A dark sheet-steel housing covers the long guide of a measuring machine, and this part closes its top behind the slot in which the bridge travels. From the left front corner of its top surface, it meets two side covers along the front edge, flush with their tops, and a rear cover of 1.5 mm sheet below it, 455 mm wide and 185 deep, with outer corners of 3.5 mm radius; the slot lies between 95 and 375 mm, and along each side of it a ledge 20 wide, its top 25 below the surface, runs up to the front edge. A folding bellows ends there in a frame 274 wide and 24 high, its top 1 mm below the surface and its back 3.5 in front of the edge, and needs something upright to stick to; 200 are needed a year.

This is a lid with one working feature, the upright face for the bellows. Both come from one blank of 1.5 mm DC01, cut by laser and folded once, then welded to the rear cover and painted with it.

The top is a flat 455 x 185 mm. Its rear corners have a 3.5 mm radius, the same as the cover's folded corners, so that the weld can be ground flush.

At the front a lip turns down for 24 mm, and so ends 1 mm above the ledges. It is 274 wide, like the bellows' frame, and so stands 3 mm clear of each side of the slot. With a 2 mm inner bend radius in 1.5 sheet, its face comes 3.5 mm in front of the edge, where the frame ends. The lip covers nearly the frame's full height, which gives its adhesive tape a flat seat, and it stiffens the lid's free edge.

The model, in CadQuery:

```python
"""Rear deck, in the machine's coordinates: the left front corner of its top surface is at (0, 1700, 852); x runs right, y back, z up."""

import cadquery as cq

STEEL, STEEL_R = 1.5, 2  # sheet and its inner bend radius
HOUSING_W = 455
HOUSING_Y = (-115, 1885)
HOUSING_Z = (400, 852)
SLOT_X, SLOT_Y = (95, 375), (45, 1700)
LEDGE_Z = 827

top, bend = HOUSING_Z[1], STEEL + STEEL_R
front = SLOT_Y[1] - bend

deck = (
    cq.Workplane("XY", origin=(0, SLOT_Y[1], top - STEEL))
    .box(HOUSING_W, HOUSING_Y[1] - SLOT_Y[1], STEEL, centered=False)
    .edges("|Z and >Y")
    .fillet(bend)
)

# holds the bellows
lip = (
    cq.Workplane("YZ", origin=(SLOT_X[0] + 3, 0, 0))
    .moveTo(SLOT_Y[1] + 1, top)
    .lineTo(SLOT_Y[1], top)
    .tangentArcPoint((front, top - bend), relative=False)
    .lineTo(front, LEDGE_Z + 1)
    .lineTo(front + STEEL, LEDGE_Z + 1)
    .lineTo(front + STEEL, top - bend)
    .tangentArcPoint((SLOT_Y[1], top - STEEL), relative=False)
    .lineTo(SLOT_Y[1] + 1, top - STEEL)
    .close()
    .extrude(SLOT_X[1] - SLOT_X[0] - 6)
)

result = deck.union(lip)
```
